- Houses the direct-drive motor that keeps a flying camera's horizon level.
- Datum: its mounting face and the motor's axis. The support is 8 mm thick, with a 26 mm hole and four M2.5 × 12 screws on a 32 mm circle.
- The turning link begins 12 mm ahead of the face. A spring washer on the shaft reaches in from there to press on the front bearing's inner ring.
- Shaft: 12 mm, in two bought bearings 12 × 21 × 5 mm, bonded in, with a 15 mm long spacer between their outer rings; its shoulder rests on the rear bearing 15 mm behind the face.
- Stator: 50 mm across, 14 mm long, bonded in, front end 20 mm behind the face; windings stand out 4 mm at each end.
- A round circuit board and a 59 mm cap close the rear, with three M2 screws on a 54.6 mm circle.
- Load: 2.3 kg, centred 130 mm ahead of the face, at 3 g.
- 200 a year.

The overhung load settles the bearings. At 3 g it is 68 N, acting 122 mm ahead of the front bearing, or 8.3 N m. With the bearings' centres 20 mm apart, that puts about 415 N on the rear one and 480 N on the front. At half the spacing the forces would nearly double, and any play would show more at the camera.

So a long neck runs forward through the support. Its outside, 25.94 mm, centres the housing in the 26 mm hole.

The body is turned from 6061. The 21.02 mm bearing bore and the 50.05 mm stator bore both open to the rear, so one clamping keeps them in line. A 1 mm lip stops the front bearing, and its 18.5 mm opening lets the spring washer through.

A 43 mm shoulder gives the face screws their depth. The 59 mm rim leaves a 4.5 mm wall for the cap's M2 threads and stands 1 mm above the windings.

The model, in FreeCAD:

```python
"""Roll housing: the mounting face lies at z = -11, and z runs to the rear."""

import math
import FreeCAD as App
import Part
from FreeCAD import Vector

PITCH = {2: 0.4, 2.5: 0.45}
LEAD_IN = 0.4
POD_D = 59
POD_FLOOR = 4
NECK_D = 26
SHOULDER_NECK_D = 43
LONG_NECK = 22
ROLL_SHOULDER = 11
LONG_STACK = 14
STACK_Z = 9
END_TURNS = 4
STACK_D = 50
BEARING_D = 21
LIP = 1
LIP_D = 18.5
BEARING_SEAT = BEARING_D + 0.02
FACE_R = 16
CAP_R = 27.3
Z = Vector(0, 0, 1)


def polar(r, angle):
    return r * math.cos(math.radians(angle)), r * math.sin(math.radians(angle))


def lathe(profile):
    """A round piece, from the (radius, z) corners of its half section."""
    points = [Vector(r, 0, z) for r, z in profile + profile[:1]]
    return Part.Face(Part.makePolygon(points)).revolve(Vector(0, 0, 0), Z, 360)


def tapped(at, way, m, depth):
    """A blind thread, drilled three pitches deeper."""
    thread = Part.makeCylinder(m / 2, depth, at, way)
    drill = Part.makeCylinder((m - PITCH[m]) / 2, depth + 3 * PITCH[m], at, way)
    return thread.fuse(drill)


def rim_z(stack):
    """The housing's rim, 1 mm above the windings."""
    return STACK_Z + stack + END_TURNS + 1


def housing(stack, neck, body):
    """`body` is the outside, from the pilot up to the rim."""
    r, top, bore, pilot = POD_D / 2, rim_z(stack), STACK_D / 2 + 0.025, NECK_D / 2 - 0.03
    outside = [(pilot - 0.5, -neck), (pilot, 0.5 - neck), (pilot, body[0][1]), *body, (r, top - 0.4), (r - 0.4, top)]
    inside = [(bore + 0.3, top), (bore, top - 0.3), (bore, STACK_Z), (bore - 0.9, STACK_Z), (bore - 0.9, POD_FLOOR), (BEARING_SEAT / 2 + LEAD_IN, POD_FLOOR),
              (BEARING_SEAT / 2, POD_FLOOR - LEAD_IN), (BEARING_SEAT / 2, LIP - neck), (LIP_D / 2, LIP - neck), (LIP_D / 2, -neck)]
    part = lathe(outside + inside)
    for angle in (60, 180, 300):
        part = part.cut(tapped(Vector(*polar(CAP_R, angle), top), Vector(0, 0, -1), 2, 6))
    return part


def shouldered(length):
    neck, r = SHOULDER_NECK_D / 2, POD_D / 2
    return [(neck - 0.5, -length), (neck, 0.5 - length), (neck, 0), (r - 1, 0), (r, 1)]


part = housing(LONG_STACK, LONG_NECK, shouldered(ROLL_SHOULDER))
for angle in range(45, 360, 90):
    part = part.cut(tapped(Vector(*polar(FACE_R, angle), -ROLL_SHOULDER), Z, 2.5, 6))

result = part.removeSplitter()
Part.show(result)
```
